Three spacers hold a brake's fixed plate off its magnet yoke and so set the air gap. Between plate and yoke lie a lined disc, 5.8 mm thick and 127.5 mm across, and an armature 7.8 mm thick, which must have 0.3 mm of travel. The spacers stand on a 69.5 mm radius, 120° apart, each clamped by an M6 screw through it. The armature, 155 mm across, slides along them in notches that will be cut 0.2 mm wider than the spacer, and is kept from turning by them. The springs push with 1,524 N in all, and braking can reach 61 N m, half of it through the armature. That makes 18,000 spacers a year.

The length is the one size that matters: 5.8 + 7.8 + 0.3 = 13.9 mm. Any error goes straight into the air gap, so the post is turned from bright bar and its ends are faced to length.

The outside is 10 mm. On the 69.5 mm radius that leaves 0.75 mm to the lining's edge, and the bar's own drawn surface serves as the armature's guide. The 6.6 mm bore clears the M6 screw and leaves a 1.7 mm wall.

The brake's own loads are light. Each post's screw takes 1,524 / 3 = 508 N from the springs, and the armature's half of the torque presses on a post with 30.5 / (3 x 0.0695) = 146 N. The screw squeezes the post far harder: an M6 of class 8.8, fully tightened, clamps with about 10,000 N, or 284 N/mm² on the 35.2 mm² that each end keeps inside its broken edge. Cold-drawn free-cutting steel yields at about 400 N/mm², so it is strong enough, and it is quick to machine. Both outer edges are broken by 0.3 mm, and zinc keeps off rust.

The part in CadQuery (millimetres):

```python
"""Brake post."""

import cadquery as cq

CLEAR = {2.5: 2.9, 3: 3.4, 4: 4.5, 5: 5.5, 6: 6.6, 8: 9}
ARMATURE_T = 7.8
AIR_GAP = 0.3
DISC_T = 3
LINING_T = 1.4
POST_D = 10
POST_EDGE = 0.3
POST_L = DISC_T + 2 * LINING_T + ARMATURE_T + AIR_GAP

result = (
    cq.Workplane("XY")
    .circle(POST_D / 2)
    .extrude(POST_L)
    .faces("<Z or >Z")
    .edges()
    .chamfer(POST_EDGE)
    .faces(">Z")
    .workplane()
    .hole(CLEAR[6])
)
```
